Two of these enclose a small claw-pole motor, rim to rim, and carry the magnetic flux round each coil; 3,000 are needed a year. From the plane where the two meet, each takes a Ø40.4 pole plate 1 mm thick, with tabs spread over 19.4 mm that reach out to radius 21, and a second plate of Ø39.4 × 1 that must lie flat against its end at 9.2 mm. A plastic terminal block, 12 wide and 1.8 high, reaches radius 20.4 with a coil wire passing over it at up to 2.4 mm, pegs or dowels of about Ø2 stand at radius 17.6, 120° either side of the block, an end ring enters with a Ø29.8 pilot, and the outside must stay within 45 mm.

Flux needs a closed steel path without air gaps, so the cup is soft galvanised steel, DX51D, 0.8 mm thick: blanked, drawn over a rounder punch, restruck to sharpen the corner, trimmed at the rim and pierced.

It is Ø42 outside, which leaves a Ø40.4 bore that the first plate fills. The inside corner radius is 0.5 mm, so the floor is flat out to Ø39.4 and the second plate lies on it fully. The outer corner follows at 1.3 mm.

The rim stops 0.1 mm short of the meeting plane. The plates then touch first, and the 0.2 mm seam between two cups can be welded to them in spots.

A slot 21.6 wide and 1 mm deep in the rim, so that it ends 1.1 mm from the meeting plane, takes the plate's tabs. Above it a window, 12.8 wide and reaching 3.4 mm from the meeting plane, clears the block and the wire over it. Two Ø2.1 holes take peg and dowel, and the end is open at Ø30 for the ring's pilot.

The model, in build123d:

```python
"""Stator cup."""

from math import cos, radians, sin
from build123d import *

STATOR_D = 42
HALF_H = 10
SHEET = 0.8
CUP_CORNER, CUP_HOLE_D, SEAM = 1.3, 30, 0.2  # the two cups' 40.4 plates meet, and the rims leave a seam, which is laser-welded in spots
WINDOW_W, WINDOW_H, WINDOW_CORNER = 12.8, 3.4, 1  # for the terminal block
SLOT_W = 21.6
SLOT_H = 1.1
PEG_D = 2
PEG_R = 17.6
PEG_ANGLE = 120
PEG_PLAY = 0.1


def polar(r, angle):
    return r * cos(radians(angle)), r * sin(radians(angle))


def outline(points, plane=Plane.XY):
    """A face through corners (u, v), or (u, v, radius) where they are rounded."""
    with BuildSketch(plane) as face:
        Polygon(*[p[:2] for p in points], align=None)
        for p in points:
            if len(p) > 2:
                fillet(face.vertices().sort_by_distance((*p[:2], 0))[0], p[2])
    return face.sketch


PEG_HOLES = [polar(PEG_R, side * PEG_ANGLE) for side in (1, -1)]
WINDOW = [(-SLOT_W / 2, 0), (SLOT_W / 2, 0), (SLOT_W / 2, SLOT_H), (WINDOW_W / 2, SLOT_H), (WINDOW_W / 2, WINDOW_H, WINDOW_CORNER),
          (-WINDOW_W / 2, WINDOW_H, WINDOW_CORNER), (-WINDOW_W / 2, SLOT_H), (-SLOT_W / 2, SLOT_H)]

with BuildPart() as cup:
    r = STATOR_D / 2
    revolve(outline([(r - SHEET, SEAM / 2), (r, SEAM / 2), (r, HALF_H, CUP_CORNER), (CUP_HOLE_D / 2, HALF_H), (CUP_HOLE_D / 2, HALF_H - SHEET),
                     (r - SHEET, HALF_H - SHEET, CUP_CORNER - SHEET)], Plane.XZ), Axis.Z)
    extrude(outline(WINDOW, Plane.YZ), STATOR_D, dir=(1, 0, 0), mode=Mode.SUBTRACT)
    with Locations(*PEG_HOLES):
        Hole((PEG_D + PEG_PLAY) / 2)

result = cup.part
```
